A drone's cable hangs from a hub that swings about two level axes, x and y. This part is the link between hub and housing. All sizes are in mm from the point where the axes cross.

- Housing: bore 41, with a lip whose underside is 14.1 above the axes. On x, its two bearings take shoulder screws 4 in diameter. Their shoulders end 19.05 from the middle and carry 4 of M3 thread.
- Hub: 20 in diameter from -4.5 to +12. On y, two shoulder screws stand out of it, with heads 6 across from 17.75 to 19.75.
- The hub's flanged bearings are 4 x 8 x 3, with a flange 9.2 x 0.6, and belong in this part with their outer faces at 17.7.
- Both swings must stop at 30°, on solid metal.
- The cable pulls with up to 50 N.
- 150 a year, in damp air.

Two pairs of pivots at right angles ask for a ring, and the stops set its size. It is turned from 6061-T6. The bearing bores are reamed in line, so that the hub swings freely, and the ring is anodised.

- **Bore:** 20 / cos 30° + 10 × tan 30° = 28.9 mm. The hub meets the bore's edge at 30°.
- **Outside:** 39 mm across and 10 mm high. The bearings' sunk faces are 11 mm across and cut through its rim on y; the corners left beside them lie 19.37 mm from the x axis. At 30° these rise 19.37 × 0.5 + 5 × 0.866 = 14.0 mm, and they meet the housing's lip at 30.4°, within half a degree of the need. Level, it has 1 mm of room all round.
- **Height:** 10 mm leaves 1 mm above and below the 8.02 mm bearing seats.

The bearings' flanges sit in sunk faces, which keep the hub's screw heads inside the housing's bore. On the other axis, 5 mm spot faces give the shoulders a flat seat. The wall behind them is 4.6 mm, enough for 4 mm of M3 thread.

The model, in build123d:

```python
"""Cardan ring."""

import math
from build123d import *

SWING = 30
HUB_D = 20
CARDAN_D = 39
CARDAN_HEIGHT = 10
CARDAN_BORE = round(HUB_D / math.cos(math.radians(SWING)) + CARDAN_HEIGHT * math.tan(math.radians(SWING)), 1)
PIVOT_BEARING, PIVOT_FLANGE, PIVOT_PLAY = (4, 8, 3), (9.2, 0.6), 0.05  # flanged bearings MF84ZZ, slid on shoulder screws whose heads locate them
PIVOT_SEAT = PIVOT_BEARING[1] + 0.02
SEAT_LEAD_IN = 0.3
FLANGE_FACE = 11
SHOULDER_FACE = 5
CAGE_BEARING_R = 24
RING_BEARING_R = 17.7
CAGE_SHOULDER = 5
UP = (0, 0, 1)
AHEAD = (0, -1, 0)
ASTERN = (0, 1, 0)
LEFT = (1, 0, 0)
RIGHT = (-1, 0, 0)
HANGING = (Align.CENTER, Align.CENTER, Align.MAX)


def facing(point, way=UP):
    """A place whose z axis points that way: the face that a screw's head bears on, or the mouth of a hole."""
    return Plane(origin=point, z_dir=way).location


def sunk(places, depth):
    return [place * Pos(0, 0, -depth) for place in places]


def turned_over(places):
    return [place * Rot(180, 0, 0) for place in places]


def holes(places, diameter, depth):
    with Locations(*places):
        Cylinder(diameter / 2, depth, align=HANGING, mode=Mode.SUBTRACT)


def lead_ins(places, bore, width=0.4):
    with Locations(*places):
        Cone(bore / 2 - width, bore / 2 + width, 2 * width, align=HANGING, mode=Mode.SUBTRACT)


def outline(corners):
    """A face through the corners (x, y) or (x, y, radius)."""
    with BuildSketch() as sketch:
        Polygon(*[corner[:2] for corner in corners], align=None)
        for x, y, *radius in corners:
            if radius:
                fillet(sketch.vertices().sort_by_distance((x, y, 0))[0], radius[0])
    return sketch.sketch


def turned(corners, mode=Mode.ADD):
    """Revolves the half section (radius, z) about z."""
    revolve(Plane.XZ * outline(corners), Axis.Z, mode=mode)


CAGE_BEARINGS, RING_BEARINGS = ([facing(Vector(way) * r, way) for way in ways] for r, ways in ((CAGE_BEARING_R, (LEFT, RIGHT)), (RING_BEARING_R, (ASTERN, AHEAD))))
RING_SHOULDERS = sunk(CAGE_BEARINGS, CAGE_SHOULDER - PIVOT_PLAY)


def bearing_seats(places):
    """Each place is the outer face of a flanged bearing."""
    flanges = sunk(places, PIVOT_FLANGE[1])
    holes(turned_over(flanges), FLANGE_FACE, 4)
    holes(flanges, PIVOT_SEAT, 5)
    lead_ins(flanges, PIVOT_SEAT, SEAT_LEAD_IN)


def shoulder_seats(places):
    holes(turned_over(places), SHOULDER_FACE, 1)
    holes(places, 3, 5)


# Holds the hub's two bearings, and its bore stops the hub
with BuildPart() as ring:
    turned([(CARDAN_BORE / 2, -CARDAN_HEIGHT / 2), (CARDAN_D / 2, -CARDAN_HEIGHT / 2), (CARDAN_D / 2, CARDAN_HEIGHT / 2), (CARDAN_BORE / 2, CARDAN_HEIGHT / 2)])
    bearing_seats(RING_BEARINGS)
    shoulder_seats(RING_SHOULDERS)

result = ring.part
```
